At each end of a robot's flipper shaft, an idler wheel turns on one ball bearing. A cap has to keep that bearing on the shaft and cover the mouth of the wheel's hub.

Requirements, measured outward from the bearing's outer face:
- The bearing is sealed, 12 × 24 × 6 mm, and its inner ring is 15.8 mm across. The inner ring stands still with the shaft; the outer ring turns.
- The shaft's end lies 0.2 mm behind that face, with an M6 thread 11 mm deep.
- An M6 × 12 cap screw is used, head 10 mm across and 6 mm high.
- The turning hub has a 24 mm bore that ends at 8 mm.
- Nothing may stand out more than 2 mm beyond the hub, where it would catch on stairs.
- Sideways knocks on the wheel reach 200 N.
- Mud and water; 300 pieces a year.

The cap may touch only the standing inner ring. A foot 15.6 mm across and 0.5 mm high does this and holds the rest of the cap clear of the turning outer ring. Because the shaft ends 0.2 mm short, the screw clamps the ring and not the shaft's end.

Above the foot the body is 23.4 mm across. That leaves 0.3 mm all round in the hub's bore: free to turn, but too narrow for stones. The sealed bearing deals with water.

A 12 mm recess, 6 mm deep, takes the screw's head flush. The floor under it is 2.5 mm thick, so about 9 mm of the M6 × 12 screw engages the shaft. The cap is 8.5 mm high and stands only 0.5 mm out of the hub.

It is entirely round, so it is turned from 6061 bar and parted off.

CAD program (CadQuery, mm):

```python
"""Hub cap."""

import cadquery as cq

CLEAR = {2: 2.4, 2.5: 2.9, 3: 3.4, 4: 4.5, 5: 5.5, 6: 6.6}  # ISO 273 medium


def make_hub_cap():
    return (
        cq.Workplane("XZ")
        .polyline([
            (CLEAR[6] / 2, 0),
            (7.8, 0),
            (7.8, 0.5),
            (11.7 - 0.3, 0.5),
            (11.7, 0.5 + 0.3),
            (11.7, 8.5 - 1),
            (11.7 - 1, 8.5),
            (6 + 0.5, 8.5),
            (6, 8.5 - 0.5),
            (6, 2.5),
            (CLEAR[6] / 2, 2.5),
        ])
        .close()
        .revolve(360, (0, 0), (0, 1))
    )


result = make_hub_cap()
```
